Each side of a balcony battery has a bay of plugs that needs a door, dropping 92° outward; two a unit make 100,000 a year, outdoors from −15 to 75 °C in the sun. From the centre line, floor and front, it turns in 5 mm bores at (±204.75, 9.5) whose faces lie 7.9 and 221.5 mm back, outside an aluminium side at 199 mm (201 mm at heights 87 to 111), which ends at height 195 in an 8 mm round and 90 mm back, where the open bay begins, and within 210 mm, below a grip whose underside at height 222 needs 18 mm of finger room and whose 29 ribs, at 7.45 mm pitch from 10.4 mm back, the door continues. Two 6 × 8 mm magnets meet 189.5 mm out at height 194, 114.7 mm back, to hold it shut, and on both sides a cord's eye, 129.6 mm back at the same height and distance, takes 77 N when the open door is knocked.

I mould the door in polycarbonate, which takes knocks in frost and stays stiff in the sun; the grade is V0 because live plugs lie behind it. It must also be UV-stabilised: the door is not painted, and plain polycarbonate turns brittle in the sun.

The skin is 2.5 mm thick. The 29 ribs, 3 mm high, run upward and stiffen it that way; three low ribs across the back stiffen it lengthwise. The top ends at height 202 and leaves 20 mm under the grip. Above height 179.5 the door leans inward by 13.5°.

Journals of 4.7 mm are moulded on both ends. The door is 212.6 mm long, with 0.5 mm of play at each end, because in the sun it outgrows an aluminium housing by about 213 × 0.000045 × 55 = 0.5 mm.

One boss holds the magnet in a bonded pocket. Two more, 14.9 mm either side of the middle, have pilot holes for the cord's screw. Each door uses only its rear one, so the same moulding, turned round, serves left and right.

The model, in build123d:

```python
"""Port door. About its hinge, ribs toward +x; one shape serves both sides."""

import math
from build123d import *

SEAM = 0.3
ROOT_R = 0.75
MOULD_R = 0.5
RIBS = 29
RIB_FIRST = 10.4
RIB_PITCH = 7.45
RIB_TIP = 3.4
RIB_DRAFT = 4
RIB_YS = [RIB_FIRST + k * RIB_PITCH for k in range(RIBS)]
BAY_MID = RIB_YS[RIBS // 2]
DOOR_X, DOOR_SKIN, DOOR_RIB, DOOR_L = 207.5, 2.5, 3, (RIBS - 1) * RIB_PITCH + 4
DOOR_KNEE, DOOR_TOP, DOOR_LEAN = 179.5, 202, 13.5
DOOR_T = DOOR_SKIN + DOOR_RIB
HINGE_X = DOOR_X - DOOR_T / 2
HINGE_Z = 9.5
JOURNAL = 4.7
JOURNAL_L = 3.2
DOOR_STIFFENERS = (62, 116, 170)
STIFFENER_T = 1.2
STIFFENER_HIGH = 2
MAGNET_D, MAGNET_T, MAGNET_X, MAGNET_Z = 6, 8, 189.5, 194
CATCH_BOSS = (9, 10.5)
STAY_BOSS_Y = 2 * RIB_PITCH
STAY_PILOT = 8
POST_D = 6.4
PILOT_D = 2.45
DOWN = (Align.CENTER, Align.CENTER, Align.MAX)


def tan(degrees):
    return math.tan(math.radians(degrees))


def across(y):
    """Sketch in x and z."""
    return Plane.XZ.offset(-y)


def beside(x):
    """Sketch in y and z."""
    return Plane.YZ.offset(x)


def level(z):
    """Sketch in x and y."""
    return Plane.XY.offset(z)


def to_front(spots, y):
    return [Location((x, y, z), (90, 0, 0)) for x, z in spots]


def to_rear(spots, y):
    return [Location((x, y, z), (-90, 0, 0)) for x, z in spots]


def rect(w, h, r=0, u=0, v=0):
    return span(u - w / 2, u + w / 2, v - h / 2, v + h / 2, r)


def span(u0, u1, v0, v1, r=0):
    return [(u0, v0, r), (u1, v0, r), (u1, v1, r), (u0, v1, r)]


def outline(plane, corners, inset=0.0):
    """The face within corners (u, v, radius), moved inward by inset."""
    if sum(a[0] * b[1] - a[1] * b[0] for a, b in zip(corners, corners[1:] + corners[:1])) < 0:
        corners = corners[::-1]
    points, turns, edges = [Vector(c[0], c[1]) for c in corners], [], []
    for k, corner in enumerate(corners):
        a, b = (points[k] - points[k - 1]).normalized(), (points[(k + 1) % len(points)] - points[k]).normalized()
        half = math.atan2(a.cross(b).Z, a.dot(b)) / 2
        way, inward = math.copysign(1, half), Vector(-(a + b).Y, (a + b).X).normalized()
        tip = points[k] + inward * (inset / math.cos(half))
        r = max(corner[2] - way * inset, 0.3) if any(corner[2:]) else 0
        reach = r * abs(math.tan(half))
        turns.append((tip - a * reach, tip + inward * (way * r * (1 / math.cos(half) - 1)), tip + b * reach, r))
    for k, (start, middle, end, r) in enumerate(turns):
        if (start - turns[k - 1][2]).length > 1e-6:
            edges.append(Edge.make_line(turns[k - 1][2], start))
        if r:
            edges.append(Edge.make_three_point_arc(start, middle, end))
    return plane * Face(Wire(edges))


def flank(a, b):
    """The face between two like edges."""
    if a.geom_type == GeomType.LINE:
        return Face(Wire.make_polygon([a @ 0, a @ 1, b @ 1, b @ 0]))
    if (b.arc_center - a.arc_center).cross(a.normal()).length > 1e-6:
        return Face.make_surface_from_curves(a, b)
    return Face.revolve(Edge.make_line(a @ 0, b @ 0), math.degrees(a.length / a.radius), Axis(a.arc_center, (a @ 0 - a.arc_center).cross(a % 0)))


def tapered(wide, narrow, mode=Mode.ADD):
    """The solid between two like outlines, with flat and conical sides."""
    add(Solid(Shell([wide, narrow, *map(flank, wide.edges(), narrow.edges())])), mode=mode)


def prism(corners, plane, start, end, draft=0, inset=0.0, mode=Mode.ADD):
    """Extrudes an outline from start to end; a positive draft narrows it on the way."""
    face, way = outline(plane(start), corners, inset), plane(end).origin - plane(start).origin
    if draft:
        tapered(face, outline(plane(end), corners, inset + way.length * tan(draft)), mode)
    else:
        extrude(face, way.length, dir=way.normalized(), mode=mode)


def turned(profile, mode=Mode.ADD):
    """Revolves (radius, z, corner radius) about z."""
    revolve(outline(Plane.XZ, profile), Axis.Z, mode=mode)


def pattern(shape, places, mode=Mode.ADD):
    with Locations(*places):
        add(shape, mode=mode)


def bosses(places, d, height, draft=2, mode=Mode.ADD):
    """Round bosses whose top, d across, lies at each place."""
    with Locations(*places):
        Cone(d / 2 + height * tan(draft), d / 2, height, align=DOWN, mode=mode)


def cored(places, d, depth, draft=1, r=MOULD_R):
    """Blind holes, d across at each place, as a tapered pin with a rounded tip leaves them."""
    with BuildPart() as pin:
        turned([(0, 0), (d / 2, 0), (d / 2 - depth * tan(draft), -depth, r), (0, -depth)])
    pattern(pin.part, places, Mode.SUBTRACT)


def inside_corners(part, *planes):
    """The sharp hollow edges; with planes, those that lie in one of them."""
    first, found = {}, []
    for face in part.faces():
        for edge in face.edges():
            other = first.setdefault(edge, face)
            if other is not face and (not planes or any(all(abs((edge @ t - plane.origin).dot(plane.z_dir)) < 0.01 for t in (0, 0.4, 1)) for plane in planes)):
                if other.normal_at(edge @ 0.5).cross(face.normal_at(edge @ 0.5)).dot(edge % 0.5) > 0.5:
                    found.append(edge)
    return ShapeList(found)


def rib_section(root, tip, y=0, r=1):
    half = RIB_TIP / 2 + (tip - root) * tan(RIB_DRAFT)
    return [(root, y - half), (tip, y - RIB_TIP / 2, r), (tip, y + RIB_TIP / 2, r), (root, y + half)]


half, knee, top = DOOR_T / 2, DOOR_KNEE - HINGE_Z, DOOR_TOP - HINGE_Z
back = (top - knee) * tan(DOOR_LEAN)
comb = [(u, v, *(r or [ROOT_R])) for y in RIB_YS for u, v, *r in rib_section(half - DOOR_RIB, half, y - BAY_MID)][1:-1]
section = [(-half, -DOOR_L / 2), *comb, (-half, DOOR_L / 2)]
mitre = Plane((-half, 0, knee), z_dir=(-tan(DOOR_LEAN / 2), 0, 1))
catch, stays = ([Location((MAGNET_X - HINGE_X, y, MAGNET_Z - HINGE_Z), (0, -90, 0)) for y in ys] for ys in ([0], [STAY_BOSS_Y, -STAY_BOSS_Y]))
with BuildPart() as door:
    prism(section, level, -half - 1, knee + DOOR_T)
    split(bisect_by=mitre, keep=Keep.BOTTOM)
    mirror(about=mitre)
    prism([(-half - 0.05, -half, 2.7), (half + 0.05, -half, 2.7), (half + 0.05, top - 1.2), (-half - back, top - 0.1), (-half - back, knee), (-half - 0.05, knee)],
          across, -DOOR_L, DOOR_L, mode=Mode.INTERSECT)  # round foot, draft on the top edge
    with Locations(*to_rear([(0, 0)], DOOR_L / 2 + JOURNAL_L), *to_front([(0, 0)], -DOOR_L / 2 - JOURNAL_L)):
        Cylinder(JOURNAL / 2, JOURNAL_L + RIB_TIP / 2, align=DOWN)
    fillet(door.edges(Select.NEW), SEAM)
    chamfer(door.edges().group_by(Axis.Y)[0] + door.edges().group_by(Axis.Y)[-1], 0.4)
    with BuildPart():  # stiffeners, the magnet's boss, and the cord's: on each side it takes the rear one
        for z in DOOR_STIFFENERS:
            prism(rect(DOOR_L - 8, STIFFENER_T, 0, 0, z - HINGE_Z), beside, -half - STIFFENER_HIGH, -half, -3)
        bosses(catch, *CATCH_BOSS)
        bosses(stays, POST_D, CATCH_BOSS[1], 1)
    fillet(inside_corners(door.part, beside(-half), Plane((-half, 0, knee), z_dir=(top - knee, 0, back))), ROOT_R)
    cored(catch, MAGNET_D + 0.5, MAGNET_T, 0.7, 0.4)
    cored(stays, PILOT_D, STAY_PILOT, 0.5)

result = door.part
```
